Behind the dark visor of a robot's face sit a depth camera and the circuit board that lights the eyes. Design the piece that holds both on the cabinet's two front columns.

Datum: x = 0 at the body's middle, z = 0 at the columns' lower screws; the columns' front faces are one plane.
- Columns: M4 threads at x = -176 and 198, z = 0 and 125. The door frame begins at x = 208.
- Eye board: 190 × 60 mm, centred at (0, 95), its back 25 mm ahead of the columns. Its holes for M3 screws are at x = ±32, z = 70 and 120. The plug is on its back at (-12, 77) and must be reached from behind.
- Depth camera: 75 g, with M3 threads in its back at x = ±22.5, z = 28; it stands on 15 mm sleeves.
- The camera must keep its aim over 10 mm sills.
- Indoors, behind covers; 200 a year.

Everything mounts from one plane, so a flat plate does the job: aluminium 5052-H32, 1.9 mm thick, laser-cut with all its holes in one go. No fold can then spoil the camera's aim.

It is 392 × 149 mm and reaches across both columns, with four 4.5 mm holes for their screws. The eye board stands on threaded standoffs clinched into four 4.2 mm holes, so its screws go in from the front without a nut behind. Two 3.4 mm holes let the camera's screws through from the back.

A 48 × 34 mm opening behind the board's plug lets fingers connect the lead. Two windows of 110 × 100 mm take out about 110 g. Between them stays a strip 120 mm wide, broken only by the plug's opening, which carries the camera and all four standoffs. Stiffness over sills is to be tested with the camera running.

The model, in build123d:

```python
"""Face plate. Its back lies on y = 0, z from the floor."""

from build123d import *

CLEAR = {3: 3.4, 4: 4.5, 5: 5.5, 6: 6.6}
STANDOFF_HOLE = 4.2
BAR = 20
BRACKET_T = 1.9
FRAME_X = 208
UPRIGHT_Y = 244
FAR_X = -176
UPRIGHTS = [(x, y) for x in (FRAME_X - BAR / 2, FAR_X) for y in (UPRIGHT_Y, -UPRIGHT_Y)]
FACE_SCREW_Z = (840, 965)
EYE_BOARD_Z = 935
DEPTH_CAMERA_Z = 868
DEPTH_HOLES = (-22.5, 22.5)
EYE_PLUG = (-12, -18)
UP = (0, 0, 1)
BACK = (0, 1, 0)
CUT = Mode.SUBTRACT
HANG = (Align.CENTER, Align.CENTER, Align.MAX)


def at(point, way=UP):
    """A place whose z points that way."""
    return Plane(origin=point, z_dir=way).location


def holes(points, d, depth, way=UP):
    """Holes from the points, into a face that looks that way."""
    with Locations(*[at(p, way) for p in points]):
        Cylinder(d / 2, depth, align=HANG, mode=CUT)


EYE_SCREWS = [(x, y) for x in (-32, 32) for y in (-25, 25)]


def facing(y, points):
    """Points of a front view, at a depth."""
    return [(x, y, z) for x, z in points]


left, right = FAR_X - BAR / 2, FRAME_X - 2
with BuildPart() as plate:
    with BuildSketch(Plane.XZ):
        with Locations(((left + right) / 2, sum(FACE_SCREW_Z) / 2)):
            RectangleRounded(right - left, FACE_SCREW_Z[1] - FACE_SCREW_Z[0] + 24, 4)
            with GridLocations(230, 0, 2, 1):
                RectangleRounded(110, 100, 12, mode=CUT)
        with Locations((0, EYE_BOARD_Z + EYE_PLUG[1])):
            RectangleRounded(48, 34, 6, mode=CUT)
    extrude(amount=BRACKET_T)
    holes(facing(0, [(x, z) for x, y in UPRIGHTS if y < 0 for z in FACE_SCREW_Z]), CLEAR[4], BRACKET_T, BACK)
    holes(facing(0, [(x, EYE_BOARD_Z + z) for x, z in EYE_SCREWS]), STANDOFF_HOLE, BRACKET_T, BACK)
    holes(facing(0, [(x, DEPTH_CAMERA_Z) for x in DEPTH_HOLES]), CLEAR[3], BRACKET_T, BACK)

result = plate.part
```
